This is the outer segment of a robotic hand's little finger and thumb, one piece from middle joint to fingertip, 37 mm beyond the joint's pin. 240 a year.

From that 3 mm pin as datum: the inner segment ends in a nose 10.4 mm wide, and its rounded end stays within 8 mm of the pin. The tip turns from straight to 100° toward the palm, and must stop when straight.

A doubled 0.6 mm cord closes it. It comes over the nose's palm side, 3.5 mm off the middle (to the right, seen from the back with the fingertip up), and loops round a 2 mm cross pin that you place. It pulls up to 104 N. A tension spring opens it: 3 mm across, 16.5 mm free between hooks, held on a 1.5 mm pin in the nose, 4.2 mm forward and 3.3 mm toward the back.

The pad presses with up to 15.5 N and needs a glued rubber insert, 7.5 x 5 x 1.5 mm. The neighbouring finger is 19 mm away, centre to centre, and about 1.6 mm nearer when both are shut.

A curved skin with slots inside, 240 times a year, suits sintered PA12: it needs no tool, and only the pin holes are sized afterwards.

Two ears straddle the nose with a 10.9 mm gap. Over them the tip is 15.8 mm wide, which leaves 3 mm to a neighbour, or about 1.5 mm when both are shut.

Held only in the ears, the pin would press the cord's 104 N into a few square millimetres of nylon. So a bridge between them carries the pin over nearly its whole length, 6.3 mm from the joint, with a 1.8 mm gap where the cord loops round. The same bridge meets the nose when the tip is straight, and is the stop.

A 3.5 mm slot along the back takes the spring. Its pin sits 21 mm out, so the spring is already stretched about 2 mm when straight and holds the tip open.

Toward its end the tip tapers and bends to the palm. A pocket there takes the rubber pad, and a flat on the back forms the nail.

The model, in CadQuery:

```python
"""Short tip."""

import math
import cadquery as cq

SIZING = 0.03  # printed holes are drawn before a drill or reamer takes this out of them
SMALL_PIN = 1.5
PIN_D = 3
TUBE_D = 16
CHANNEL_Y = 3.5
NOSE_STOP, BRIDGE_R, BRIDGE_END, CORD_GAP = 8, 4.5, -34, 1.8  # a bridge between the tip's ears carries the cord pin, and meets the nose when straight
SPRING_SLOT = 3.5
CORD_PIN_R, CORD_PIN_ANGLE = 6.3, -12
CORD_PIN_D = 2
TIP_ROOT = [(-5.5, -7.9, 7.9, 7.9), (-1, -7.9, 7.9, 7.9), (3, -7.8, 7.8, 7.8), (9, -7, 7, 7)]
TIP_SHAFT = [(14, -6.2, 6.5, 6.3)]
TIP_END = [(-19, -5.2, 5.4, 5.4), (-15, -5.7, 4.6, 5.2), (-10, -6.8, 3, 4.9), (-5, -7.4, 1.2, 4.6), (-2.5, -7.1, 0.2, 4), (-0.8, -6, -0.9, 2.7), (0, -4.4, -2.4, 1.1)]
SHORT_TIP_L, EAR_R, EAR_GAP = 37, 4.7, 10.9
EAR_RING, EAR_RING_Y = (4.8, 6.2), 7  # a groove round the middle pin's boss: its two diameters, and its floor
TIP_SEAM, TIP_SEAM_SHARE = (10.4, 11.8), 0.93  # a groove round the tip, and its floor as a share of the tip's size
SPRING_HOOK = (1, 21)  # the spring's pin in the tip
NAIL_L, NAIL_ROOT, NAIL_END = 13, 2.4, -0.8
PAD_L = 7.5
PAD_W = 5
PAD_X = -6
PAD_FROM_END = 6


def polar(r, angle):
    return (r * math.cos(math.radians(angle)), r * math.sin(math.radians(angle)))


def clock(r, angle):
    """A point of a side view, that far from the middle pin, at an angle from the finger's line toward its back."""
    return polar(r, angle)[::-1]


def side(y):
    """A workplane for profiles of (x, z) at that y; they extrude toward -y."""
    return cq.Workplane("XZ", origin=(0, y, 0))


def tip_form(length, share=1):
    """The tip's skin, or that share of it round its own middle line."""
    sections = []
    for z, palm, back, half in [*TIP_ROOT, *TIP_SHAFT, *[(length + z, *rest) for z, *rest in TIP_END]]:
        points = [
            cq.Vector((palm + back) / 2 + (back - palm) / 2 * c, half * s, z)
            for c, s in (polar(share, 180 + 30 * k) for k in range(12))
        ]
        edge = cq.Edge.makeSpline(points, periodic=True, parameters=list(range(13)))
        sections.append(cq.Wire.assembleEdges([edge]))
    return cq.Workplane(obj=cq.Solid.makeLoft(sections))


length = SHORT_TIP_L
socket, (hook_x, hook_z) = TUBE_D / 2 + 0.3, SPRING_HOOK

# a groove as on the longer tips, where it can hold a rubber sleeve; this tip wears none
seam = cq.Workplane("XY", origin=(0, 0, TIP_SEAM[0])).rect(20, 20).extrude(TIP_SEAM[1] - TIP_SEAM[0])
seam_floor = tip_form(length, TIP_SEAM_SHARE).intersect(seam)
finger = tip_form(length).cut(seam).union(seam_floor)

# the ears
ears = (
    side(10)
    .moveTo(*clock(EAR_R, 105))
    .threePointArc((0, -EAR_R), clock(EAR_R, -90))
    .lineTo(-5.2, 7)
    .lineTo(-9, 11)
    .lineTo(-9, 60)
    .lineTo(9, 60)
    .lineTo(9, 8.5)
    .lineTo(4.9, 6)
    .close()
    .extrude(20)
)
finger = finger.intersect(ears)

gap = (
    side(EAR_GAP / 2)
    .moveTo(10, -8)
    .lineTo(10, 6.6)
    .lineTo(*clock(socket, 35))
    .threePointArc(clock(socket, 20), clock(socket, NOSE_STOP))
    .lineTo(*clock(BRIDGE_R, NOSE_STOP))
    .threePointArc((0, BRIDGE_R), clock(BRIDGE_R, BRIDGE_END))
    .lineTo(-4.4, 9.3)
    .lineTo(-10, 9.8)
    .lineTo(-10, -8)
    .close()
    .extrude(EAR_GAP)
)
finger = finger.cut(gap)

# the cord goes round its pin here
cord_way = (
    side(CHANNEL_Y + CORD_GAP / 2)
    .moveTo(10, -8)
    .lineTo(10, 6.6)
    .lineTo(*clock(socket, 35))
    .threePointArc((0, socket + 0.5), clock(socket + 0.7, -22))
    .lineTo(-4.4, 9.3)
    .lineTo(-10, 9.8)
    .lineTo(-10, -8)
    .close()
    .extrude(CORD_GAP)
)
finger = finger.cut(cord_way)

spring_way = [(1.3, 0), (9, 0), (9, TIP_SEAM[0]), (5.3, TIP_SEAM[0]), (hook_x + 1.9, hook_z - 1), (hook_x + 1.5, hook_z + 1.6), (hook_x - 1.9, hook_z + 1.6)]
finger = finger.cut(side(SPRING_SLOT / 2).polyline(spring_way).close().extrude(SPRING_SLOT))

# the nail
nail = [(NAIL_ROOT, length - NAIL_L), (NAIL_END, length), (9, length), (9, length - NAIL_L - 3)]
finger = finger.cut(side(10).polyline(nail).close().extrude(20))

pad = (
    cq.Workplane("YZ", origin=(PAD_X, 0, 0))
    .center(0, length - PAD_FROM_END)
    .slot2D(PAD_L + 0.4, PAD_W + 0.4, 90)
    .extrude(-4)
)
finger = finger.cut(pad)

ear_ring = side(-EAR_RING_Y).circle(EAR_RING[1] / 2).circle(EAR_RING[0] / 2).extrude(2)
finger = finger.cut(ear_ring).cut(ear_ring.mirror("XZ"))

middle_pin = side(8.5).circle((PIN_D - SIZING) / 2).extrude(17)
cord_pin = side(8).center(*clock(CORD_PIN_R, CORD_PIN_ANGLE)).circle((CORD_PIN_D - SIZING) / 2).extrude(16)
spring_pin = side(6).center(hook_x, hook_z).circle((SMALL_PIN - SIZING) / 2).extrude(12)
finger = finger.cut(middle_pin).cut(cord_pin).cut(spring_pin)

result = finger
```
